The top of an air-conditioning cabinet must part the suction space below from the ducts above, on a tube frame 2464 x 838 mm, its outer tubes 40 mm wide, with cross tubes at its centre and 950 mm to each side. From the frame's centre, two blower outlets of 475.4 x 411 mm come up through it at 490 mm left and right and 149.5 mm to the rear; each 13 kg housing hangs from fixing points 252.7 mm either side of its outlet's centre and 150 mm in front of and behind that. The frame and the housings take 4.2 mm screws. A cable well of 72 mm bore opens at 1117 mm left and 334 mm forward, and the site screws a plenum to a 25 mm upstand round the edge.

One folded sheet does both jobs, closing the top and forming the upstand. I use 2 mm DC01 steel, laser cut, folded up on four sides with open corners, and powder coated. At 2454 x 828 mm it sits 5 mm inside the frame's edge all round.

The two openings are 477.4 x 413 mm, 1 mm clear of each outlet on every side, so the housings go in without forcing and little air leaks back.

Twelve 5.5 mm holes follow the centre lines of the outer tubes: five along the front, five along the rear and one at each end. Eight more take the blower housings, with more than 11 mm of sheet between hole and opening. A 72 mm hole continues the cable well.

The model, in CadQuery:

```python
"""Deck."""

import cadquery as cq

WIDTH, DEPTH, FLANGE = 2515, 889, 25
THIN = 1.2
DECK_T = 2
BEND_R = 3  # inside the folds of trays and channels
CLEAR = 5
PANEL = 25.5
FX, FY = WIDTH / 2 - PANEL, DEPTH / 2 - PANEL
TUBE = 40
TUBE_WALL = 2
POST_X = FX - TUBE / 2
POST_Y = FY - TUBE / 2
SWITCH_X = -1117
BLOWER_X = (-490, 490)
SCROLL_W, OUTLET_BACK, OUTLET_D = 473, 355, 411  # duct flanges 475 x 411
WELL = 76
SIDES = (-1, 1)

OUTLET_Y = OUTLET_BACK - OUTLET_D / 2
DECK_SCREWS = [(550 * k, s * POST_Y) for s in SIDES for k in range(-2, 3)] + [(s * POST_X, 0) for s in SIDES]
CLEAT_SCREWS = [
    (x + side * (SCROLL_W / 2 + THIN + 15), OUTLET_Y + s * 150)
    for x in BLOWER_X
    for side in SIDES
    for s in SIDES
]
ENTRY_AT = (SWITCH_X, 85 - FY)


def rounded_block(width, length, height, radius):
    """Block on z = 0 with its two bottom edges along Y rounded."""
    return (
        cq.Workplane("XY")
        .box(width, length, height, centered=(True, True, False))
        .edges("|Y and <Z")
        .fillet(radius)
    )


def channel(width, depth, t, length):
    """Folded channel along Y, open at the top; the outer face lies on z = 0."""
    inside = rounded_block(width - 2 * t, length, depth - t, BEND_R).translate((0, 0, t))
    return rounded_block(width, length, depth, BEND_R + t).cut(inside)


def between_folds(length, t):
    return length - 2 * BEND_R - 3 * t


def tray(w, h, depth, t):
    """Four flanges with open corners; the outer face lies on z = 0."""
    ends = channel(w, depth, t, between_folds(h, t))
    sides = channel(h, depth, t, between_folds(w, t)).rotate((0, 0, 0), (0, 0, 1), 90)
    return ends.union(sides)


# the plenum is screwed to this flange
deck = tray(2 * FX - 10, 2 * FY - 10, FLANGE + DECK_T, DECK_T)

outlets = (
    cq.Workplane("XY")
    .pushPoints([(x, OUTLET_Y) for x in BLOWER_X])
    .rect(SCROLL_W + 2 * THIN + 2, OUTLET_D + 2)
    .extrude(DECK_T, both=True)
)
screw_holes = (
    cq.Workplane("XY")
    .pushPoints(DECK_SCREWS + CLEAT_SCREWS)
    .circle((CLEAR + 0.5) / 2)
    .extrude(DECK_T, both=True)
)
entry = (
    cq.Workplane("XY")
    .pushPoints([ENTRY_AT])
    .circle((WELL - 2 * TUBE_WALL) / 2)
    .extrude(DECK_T, both=True)
)

result = deck.cut(outlets).cut(screw_holes).cut(entry)
```
